Bar up to 7 mm thick must pass through the middle of a pneumatic gripper, inside a hollow piston stem that slides 7 mm. The fixed tube that lines this passage stands in the end cover, which offers a 22 mm counterbore 1.2 deep, then from its floor a 14.3 bore for a 12.5 x 1 O-ring, and an M14 x 0.75 thread from 1.3 to the mounting face at 4.8. On the other side of that floor, the stem's end and its nut come within 1.4 mm; the stem has an 11.3 hole and carries an 11 x 1.5 O-ring in a 13.6 groove, which runs between 10.3 and 19.2 mm from the floor under 8 bar. The tube ends in an 11.2 hole in a plate whose outer face is at 34.7. Attachments screw in there by M9 x 1, and others locate on 9 mm at the mounting end. 600 a year.

The stem's O-ring slides on this tube, so the outside matters most. It is turned from 7075-T6, hard anodised and polished on its track. An 11 mm outside squeezes the ring by (1.5 - 1.3) / 1.5 = 13%, and a 15° cone at the mouth lets the ring on without cutting it.

The bore is 8 mm, which clears the bar and is also the core of the M9 x 1 thread. That leaves a wall of 1.5 along the track and 1 at the thread, thinning to 0.4 at the tip of the cone.

A 22 mm collar centres and seats the tube. It is 1.2 thick, so the stem's end still clears it by 0.2. Two 2.2 mm holes in it take a face spanner, since nothing else can be gripped without marking the track. The relief behind the M14 thread, 12.8 across and 1.3 wide, doubles as the foot O-ring's groove. The foot ends 0.1 below the mounting face.

The model, in CadQuery:

```python
"""Centre tube. Origin in the collar's seat; the foot lies at +z, and the mouth at -z."""

import cadquery as cq

HEIGHT = 40
EDGE = 0.2  # broken edges and the mouths of holes
LEAD = 0.3  # lead-in of fits
FIT_PLAY = 0.03  # the clearance of pilots and running fits comes off the shaft
SEAL_LEAD_W, SEAL_LEAD_L = 0.4, 1.5  # 15 degree cones that ease the sliding seals in
JOINT_Z = 35
SPIGOT_H = 1
TUBE_D, TUBE_BORE_D, TUBE_Z = 11, 8, 0.5
MOUTH_THREAD = 9
MOUTH_THREAD_L = 9
COLLAR_D, COLLAR_H = 22, 1.2  # centres and seats the tube, flush with the cover's spigot
COLLAR_Z = JOINT_Z - SPIGOT_H + COLLAR_H
COLLAR_KEY_R, COLLAR_KEY_D = 9, 2.2  # for a face spanner with 2 pins; tightened to 6 N m
FOOT_THREAD = 14
FOOT_SUNK = 0.1
FOOT_RELIEF_D = 12.8
FOOT_RELIEF_W = 1.3
TUBE_FIT_D, TUBE_FIT_L = 9, 3  # 9 H7 locating fit


def turned(profile):
    """A solid of revolution about z from (radius, z) corners."""
    return cq.Workplane("XZ").polyline(profile).close().revolve(360, (0, 0, 0), (0, 1, 0))


tube_r, bore_r, fit_r, collar_r, thread_r = TUBE_D / 2, TUBE_BORE_D / 2, TUBE_FIT_D / 2, (COLLAR_D - FIT_PLAY) / 2, FOOT_THREAD / 2
mouth, end = TUBE_Z - COLLAR_Z, HEIGHT - FOOT_SUNK - COLLAR_Z

# Seal track, collar, relief and thread; inside, the locating fit, the through-bore and the mouth's thread
tube = turned([
    (MOUTH_THREAD / 2 + EDGE, mouth), (tube_r - SEAL_LEAD_W, mouth), (tube_r, mouth + SEAL_LEAD_L), (tube_r, -COLLAR_H),
    (collar_r, -COLLAR_H), (collar_r, -LEAD), (collar_r - LEAD, 0), (FOOT_RELIEF_D / 2, 0), (FOOT_RELIEF_D / 2, FOOT_RELIEF_W),
    (thread_r, FOOT_RELIEF_W), (thread_r, end - 0.5), (thread_r - 0.5, end),
    (fit_r + LEAD, end), (fit_r, end - LEAD), (fit_r, end - TUBE_FIT_L), (bore_r, end - TUBE_FIT_L),
    (bore_r, mouth + MOUTH_THREAD_L), (MOUTH_THREAD / 2, mouth + MOUTH_THREAD_L), (MOUTH_THREAD / 2, mouth + EDGE)])

key_holes = (
    cq.Workplane("XY")
    .polarArray(COLLAR_KEY_R, 0, 360, 2)  # for a face spanner
    .circle(COLLAR_KEY_D / 2)
    .extrude(-COLLAR_H)
)

result = tube.cut(key_holes)
```
